- Job: the standing gear of a robot's base axis. A motor on the turning shoulder drives a pinion round it.
- Heights count upward from the top face of the standing bearing ring below. That ring has a 115 mm bore and twelve M8 threads on a 139 mm circle, usable 13 mm deep.
- Pinion: module 2, 17 teeth, 20°, 133 mm from the axis, at heights 31 to 55. The pair must give 116:17.
- Oil seals turn with the shoulder: one for a 160 mm track, lip at 24.8; one for an 80 mm track, lip at 88.8.
- A bar and cables pass up the middle and sweep a 62 mm circle.
- Room: outside radius 95 the turning casting rises to 30; above 55 another gear comes within 79 mm of the axis; a cap lies at 105.
- Torque: 820 N m peak, both ways. Oil bath.
- 1,000 a year.

The pinion and its centre distance fix 116 teeth, 236 mm over the tips. The teeth carry 820 / 0.116 = 7.1 kN, so I choose 42CrMo4 with induction-hardened teeth, 22 mm wide inside the pinion's 24.

Turned from bar, this 9 kg wheel would start at about 36 kg. A forging with a flange and a hub saves most of that. It is then turned, drilled and hobbed. The spigot and both seal tracks are ground true to the teeth.

A 6 mm spigot centres the wheel in the bearing ring. Twelve M8 screws hold 12 × 18 kN × 0.15 × 69.5 mm = 2,250 N m by friction. Their heads sit on spot faces, which take sealing rings, because the holes lead out of the oil.

The web is 10 mm thick under the rim. The bore of 66 mm clears the turning bar by 2 mm and leaves a 7 mm wall under the upper seal. Each track starts with a cone that leads the lip on.

The model, in FreeCAD:

```python
"""Fixed wheel. The top face of the bearing ring lies at z = 80, so a height in the brief is z - 80."""

import math
import FreeCAD as App
import Part
from FreeCAD import Vector


def polar(radius, angle, z=0):
    return Vector(radius * math.cos(math.radians(angle)), radius * math.sin(math.radians(angle)), z)


def bolt_circle(diameter, count, start=0):
    return [polar(diameter / 2, start + 360 * k / count) for k in range(count)]


def between(a, b, share):
    return tuple(p + (q - p) * share for p, q in zip(a, b))


def stepped(start, *steps):
    """The (diameter, z) corners of a stepped shaft or bore, from each step's diameter and end."""
    points = []
    for diameter, end in steps:
        points += [(diameter, start), (diameter, end)]
        start = end
    return points


BACKLASH = 0.04
CLOSE = 0.02
SLEW_BORE = 115
SLEW_INNER = bolt_circle(139, 12)

# Output gear
MODULE, TEETH = 2, 116
GEAR_START, GEAR_END = 112, 134
LEAST_PLAY = 0.05
THINNING = max(BACKLASH * MODULE, LEAST_PLAY) / 2
GEAR_TIP = MODULE * (TEETH + 2)

FIXED_WEB = [(202, 134), (198, 125), (192, 122), (96, 122), (91, 125), (89, 134)]
OUTSIDE = (stepped(74, (SLEW_BORE - CLOSE / 2, 80)) + [(153, 80)]
           + stepped(90, (160, GEAR_START), (GEAR_TIP, GEAR_END))
           + FIXED_WEB + stepped(134, (80, 174)) + [(75.5, 180)])
INSIDE = stepped(74, (66, 180))
EDGE = 1
FIXED_SCREW_SEAT = 121


def half_section(outside, inside, edge):
    """The (radius, z) corners of a turned shape, with its square edges chamfered."""
    ring, points = [(d / 2, z) for d, z in outside + inside[::-1]], []
    for before, here, after in zip(ring[-1:] + ring, ring, ring[1:] + ring[:1]):
        back, on = math.dist(before, here), math.dist(here, after)
        turn = ((here[0] - before[0]) * (after[1] - here[1]) - (here[1] - before[1]) * (after[0] - here[0])) / (back * on)
        size = min(edge, 0.4 * back, 0.4 * on)
        if turn > 0.999 and size > 0.15:
            points += [between(here, before, size / back), between(here, after, size / on)]
        else:
            points.append(here)
    return points


def tooth_angle(module, teeth, radius, play):
    """Half the angle that an involute tooth of 20 degrees fills at a radius."""
    pressure = math.radians(20)
    here = math.acos(module * teeth / 2 * math.cos(pressure) / radius)
    thickness = module * math.pi / 2 - play
    return math.degrees(thickness / (module * teeth) + math.tan(pressure) - pressure - math.tan(here) + here)


def tooth_gaps():
    """What the hob takes from a blank."""
    root, tip = GEAR_TIP / 2 - 2.25 * MODULE, GEAR_TIP / 2 + 0.05 * MODULE
    side = [(r, tooth_angle(MODULE, TEETH, r, THINNING)) for r in (root, (root + tip) / 2, tip)]
    step, edges = 360 / TEETH, []
    for k in range(TEETH):
        rise = [polar(r, k * step - a, GEAR_START) for r, a in side]
        fall = [polar(r, k * step + a, GEAR_START) for r, a in reversed(side)]
        following = polar(root, (k + 1) * step - side[0][1], GEAR_START)
        edges += [Part.Arc(*rise).toShape(),
                  Part.LineSegment(rise[-1], fall[0]).toShape(),
                  Part.Arc(*fall).toShape(),
                  Part.LineSegment(fall[-1], following).toShape()]
    height = GEAR_END - GEAR_START
    toothed = Part.Face(Part.Wire(edges)).extrude(Vector(0, 0, height))
    return Part.makeCylinder(tip + 1, height, Vector(0, 0, GEAR_START)).cut(toothed)


# Turned blank, its seam placed in a tooth gap so that every tooth tip stays whole
points = [Vector(r, 0, z) for r, z in half_section(OUTSIDE, INSIDE, EDGE)]
profile = Part.Face(Part.makePolygon(points + points[:1]))
wheel = profile.revolve(Vector(0, 0, 0), Vector(0, 0, 1), 360)
wheel = wheel.rotated(Vector(0, 0, 0), Vector(0, 0, 1), 180 / TEETH)

# Screw holes and the flat-bottomed rooms for their heads
bores = []
for spot in SLEW_INNER:
    seat = spot + Vector(0, 0, FIXED_SCREW_SEAT)
    room = Part.makeCylinder(16 / 2, 2, seat)
    hole = Part.makeCylinder(9 / 2, 42, seat - Vector(0, 0, 42))
    bores += [room, hole]
for bore in bores:
    wheel = wheel.cut(bore)

result = wheel.cut(tooth_gaps())
Part.show(result)
```
